Design the driven wheel body of an underwater floor robot. Measure z outward along the axle from the tyre's inner face.

- Bushes: two, 14 mm outside, 6.5 mm long plus a 1.5 mm flange. Stops for the flanges stand at z = −3.3 and 18.5.
- Pinion: 28 teeth, module 1.5, 20°, its axis 90.75 mm from the axle, teeth from z = −12.5 to −6.1.
- Tyre: z = 0 to 23, stretched on a 143 mm seat. It has six key pockets 5 mm wide, from z = 12 outward.
- Cover: a 138 mm disc resting at z = 18. Three legs, 16° wide, hook outward at radius 50 mm behind a face at z = 7.
- Chassis ribs reach radius 63 mm, up to z = −5.3.
- Torque up to 3 N m; 110 N on the tread.
- Sandy pool water to 35 °C; 120,000 a year.

The centre distance settles the gear: 2 × 90.75/1.5 − 28 = 93 teeth. I mould that ring in one piece with the wheel, so no joint between them has to carry the torque.

Acetal takes up little water, so teeth and hub keep their size, and it runs well in a wet mesh. At 3 N m the pitch radius of 69.75 mm sees 43 N, about 12 MPa at the root of a tooth over the pinion's 6.4 mm.

The ring is 8 mm wide, which leaves 1.6 mm between the pinion's face and the rim. Its bore of about 131 mm clears the chassis ribs by at least 2.5 mm.

A 2.5 mm web joins hub and rim, with six ribs of 1.3 mm that also seat the cover. Three windows in the web take the cover's barbs. Outside, a flange of 147 mm stops the tyre and six low keys stop it from creeping round. The hub is 18.4 mm long, which leaves 0.2 mm beyond each bush flange.

The part in build123d (millimetres):

```python
"""Wheel."""

import math
from build123d import *

WALL = 2.5
DRAFT = 1.0
RIB_DRAFT = 0.6
MODULE = 1.5
RING_TEETH = 93
TYRE_X = 142
TYRE_WIDTH = 25
RIM_R = 71.5
FLANGE_R = 73.5
COVER_R = 69
SLOT_R = 50.5
GEAR_X = 129.5
RING_WIDTH = 8
BACKLASH = 0.4
AXLE_BOSS_X = 138.7
AXLE_END_X = 160.5
BUSH_D = 14
BUSH_FLANGE = 1.5


def tan(degrees):
    return math.tan(math.radians(degrees))


def polar(radius, degrees):
    return radius * math.cos(math.radians(degrees)), radius * math.sin(math.radians(degrees))


def outline(corners):
    """A flat face on XY through corners (x, y) or (x, y, radius)."""
    points, edges, ends = [Vector(*c[:2]) for c in corners], [], []
    for k, (corner, p) in enumerate(zip(corners, points)):
        a, b = (points[k - 1] - p).normalized(), (points[(k + 1) % len(points)] - p).normalized()
        radius, half = corner[2] if len(corner) > 2 else 0, math.radians(a.get_angle(b)) / 2
        reach = radius / math.tan(half)
        ends.append((p + a * reach, p + (a + b).normalized() * (radius / math.sin(half) - radius), p + b * reach))
    for k, (start, middle, end) in enumerate(ends):
        if (start - ends[k - 1][2]).length > 1e-6:
            edges.append(Edge.make_line(ends[k - 1][2], start))
        if (start - end).length > 1e-6:
            edges.append(Edge.make_three_point_arc(start, middle, end))
    face = Face(Wire(edges))
    return face if face.normal_at().Z > 0 else -face


def oblong(x0, x1, y0, y1, r=0):
    return outline([(x0, y0, r), (x1, y0, r), (x1, y1, r), (x0, y1, r)])


def prism(face, z0, z1, draft=0):
    """The face at z0, drawn to z1 and narrowing by the draft on its way."""
    face = (face if z1 > z0 else -face).moved(Pos(0, 0, z0))
    way = Vector(0, 0, z1 - z0)
    return Solid.extrude_taper(face, way, draft) if draft else Solid.extrude(face, way)


def block(x0, x1, y0, y1, z0, z1, r=0, draft=0):
    return prism(oblong(min(x0, x1), max(x0, x1), min(y0, y1), max(y0, y1), r), z0, z1, draft)


def turned(corners, x=0, y=0):
    """A profile (r, z), revolved about the upright through x, y."""
    return Solid.revolve(Plane.XZ.location * outline(corners), 360, Axis.Z).moved(Pos(x, y))


def post(d, z0, z1, x=0, y=0, draft=RIB_DRAFT):
    """A round boss or core pin: d at z0, growing by the draft toward z1."""
    return turned([(0, z0), (d / 2, z0), (d / 2 + abs(z1 - z0) * tan(draft), z1), (0, z1)], x, y)


def ruled(*faces):
    return Solid.make_loft([face.outer_wire() for face in faces], ruled=True)


def sector(corners, sweep):
    """A profile (r, z), revolved through an angle that is centred on +x."""
    return Solid.revolve(Plane.XZ.location * outline(corners), sweep, Axis.Z).rotate(Axis.Z, -sweep / 2)


def rib(x0, y0, x1, y1, thickness, crest, root):
    """A straight rib: its thickness at the height crest, growing by the draft toward root."""
    length, grow = math.hypot(x1 - x0, y1 - y0), abs(root - crest) * tan(RIB_DRAFT)
    wall = block(-grow, length + grow, -thickness / 2 - grow, thickness / 2 + grow, root, crest, draft=RIB_DRAFT)
    return wall.moved(Location((x0, y0, 0), (0, 0, math.degrees(math.atan2(y1 - y0, x1 - x0)))))


def gear(teeth):
    """The section of a 20 degree involute gear, with a tooth on +x."""
    pitch = MODULE * teeth / 2
    base, root, tip = pitch * math.cos(math.radians(20)), pitch - 1.25 * MODULE, pitch + MODULE

    def half(r):
        angle = math.acos(min(base / r, 1))
        return math.degrees((math.pi * MODULE - BACKLASH) / (4 * pitch) + tan(20) - math.radians(20) - math.tan(angle) + angle)

    edges, step = [], 360 / teeth
    for at in (k * step for k in range(teeth)):
        up, down = ([polar(r, at + way * half(r)) for r in (root, pitch, tip)] for way in (-1, 1))
        edges += [Edge.make_three_point_arc(*up), Edge.make_line(up[2], down[2]), Edge.make_three_point_arc(*down[::-1]), Edge.make_line(down[0], polar(root, at + step - half(root)))]
    return Face(Wire(edges))


WEB_Z, RIM_Z, TYRE_CROWN_Z, COVER_SEAT_Z = 7, TYRE_WIDTH - 2, 12, 18
HUB_Z = (AXLE_BOSS_X - TYRE_X + 0.2 + BUSH_FLANGE, AXLE_END_X - TYRE_X - 0.2 - BUSH_FLANGE)
TYRE_KEYS, LEG_SWEEP, RING_BORE_R = 6, 16, 65.6


def rim_radius(z):
    return RIM_R + (z - RIM_Z) * tan(0.55)


def tyre_keys(grow=0):
    key = ruled(*(oblong(RIM_R - 1.9, r + grow, -half - grow, half + grow).moved(Pos(0, 0, z)) for z, r, half in ((TYRE_CROWN_Z - grow, RIM_R + 0.6, 2.2), (RIM_Z + 0.5, RIM_R + 0.8, 2.5))))
    return [key.rotate(Axis.Z, 360 * k / TYRE_KEYS + 30) for k in range(TYRE_KEYS)]


ring, neck, bore = GEAR_X - TYRE_X, GEAR_X - TYRE_X + RING_WIDTH, BUSH_D / 2
spoke = [(bore + 1.2, WEB_Z + 1), (57.2, WEB_Z + 1), (61, neck + 1), (COVER_R + 1, neck + 1), (COVER_R + 1, 30), (65, 30), (62, WEB_Z + 6), (16, WEB_Z + 6), (bore + 1.2, HUB_Z[1] - 0.5)]
with BuildPart() as wheel:
    add(turned([(bore, HUB_Z[0]), (bore + 2.3, HUB_Z[0]), (bore + 2.4, WEB_Z), (56.2, WEB_Z, 1), (60.2, neck, 3), (rim_radius(neck), neck), (RIM_R, RIM_Z), (FLANGE_R, RIM_Z),
                (FLANGE_R - 0.1, TYRE_WIDTH, 0.8), (COVER_R + 0.35, TYRE_WIDTH), (COVER_R + 0.05, neck + WALL, 1), (62, neck + WALL, 1), (58, WEB_Z + WALL, 3),
                (bore + 2.4, WEB_Z + WALL), (bore + 2.3, HUB_Z[1]), (bore, HUB_Z[1])]))
    add(tyre_keys())
    with PolarLocations(0, 6, 30):
        add(rib(bore + 1, 0, 72, 0, 1.3, COVER_SEAT_Z, neck) & turned(spoke))
    window = sector([(SLOT_R - 4.2, WEB_Z - 1), (SLOT_R - 0.75, WEB_Z - 1), (SLOT_R - 0.75, WEB_Z + 4), (SLOT_R - 4.2, WEB_Z + 4)], LEG_SWEEP + 0.8)
    add([window.rotate(Axis.Z, angle) for angle in (0, 120, 240)], mode=Mode.SUBTRACT)
    add(prism(gear(RING_TEETH), ring, neck) - post(2 * RING_BORE_R, ring - 1, neck + 1, draft=-DRAFT))

result = wheel.part
```
